- Holds a reducer and its pinion over a rack, and lets a fitter set the tooth play.
- Datum: the pinion's axis and the seat underneath.
- Reducer, on top: flange 90 mm square, pilot 80 mm in diameter and 10 long, four M6 threads on a 100 mm circle.
- Seat: a flat machine plate with a 60 mm opening for the pinion, and four M8 threads, 60 mm apart toward the rack and 114 along it.
- An M6 setting screw, 8 mm above the seat, pushes from the side away from the rack.
- The axis must move about 2 mm either way, toward and away from the rack.
- Peak load: 3.2 kN along the rack, 1.2 kN away from it, 1.1 kN along the pinion's axis.
- Three per machine, 180 a year.

The setting screw decides the thickness: its tip covers heights from 5 to 11 mm, so the edge must be at least 11 mm high. At 12 mm it is, and the 10 mm pilot stays inside the plate.

The four M8 slots are 13 x 9 mm and run toward the rack, which gives 2 mm of movement either way. Once tightened, friction holds the mesh: four screws at about 16 kN x 0.15 give 9.6 kN against a combined load of 3.4 kN.

The reducer's screws enter from below, with their heads sunk 6.5 mm so that the plate lies flat. At 110 x 136 mm, the plate reaches past the 90 mm flange, and the M8 washers clear it by 4 mm.

It is milled from S235, with the 80 mm pilot hole bored to a close fit, because that hole places the pinion. Blackening protects it without narrowing the bore.

CAD program (CadQuery, mm):

```python
"""Drive plate. x points to the rack: the slots let the pinion be set into mesh."""

import math
import cadquery as cq

CLEAR = {4: 4.5, 5: 5.5, 6: 6.6, 8: 9, 10: 11, 12: 13.5, 16: 18}
SINK = {6: (11, 6.5), 8: (15, 9), 10: (18, 11)}  # counterbore: diameter, depth
LEAD_IN = 0.5


def grid(x, y, about=(0, 0)):
    """The four corners of a rectangle x by y."""
    return [(about[0] + i * x / 2, about[1] + j * y / 2) for i, j in ((-1, -1), (1, -1), (1, 1), (-1, 1))]


def on_circle(d):
    """Four holes on the diagonals of a bolt circle."""
    return grid(d / math.sqrt(2), d / math.sqrt(2))


GEAR_90 = dict(pilot=(80, 10), holes=on_circle(100), screw=6, plate=(110, 136, 12), slots=grid(60, 114))
DRIVE_PLATE_R, SLOT_L = 6, 13

gear = GEAR_90

w, h, t = gear["plate"]
plate = (
    cq.Workplane("XY")
    .box(w, h, t, centered=(True, True, False))
    .edges("|Z")
    .fillet(DRIVE_PLATE_R)
    .faces(">Z")
    .workplane(origin=(0, 0, t))
    .pushPoints(gear["slots"])
    .slot2D(SLOT_L, CLEAR[8])
    .cutThruAll()
)

# H7, for the reducer's pilot
plate = (
    plate.faces(">Z")
    .workplane(origin=(0, 0, t))
    .hole(gear["pilot"][0])
    .faces(">Z")
    .edges("%CIRCLE")
    .edges(cq.selectors.RadiusNthSelector(-1))
    .chamfer(LEAD_IN)
)

plate = (
    plate.faces("<Z")
    .workplane(origin=(0, 0, 0))
    .pushPoints(gear["holes"])
    .cboreHole(CLEAR[gear["screw"]], *SINK[gear["screw"]])
)

result = plate
```
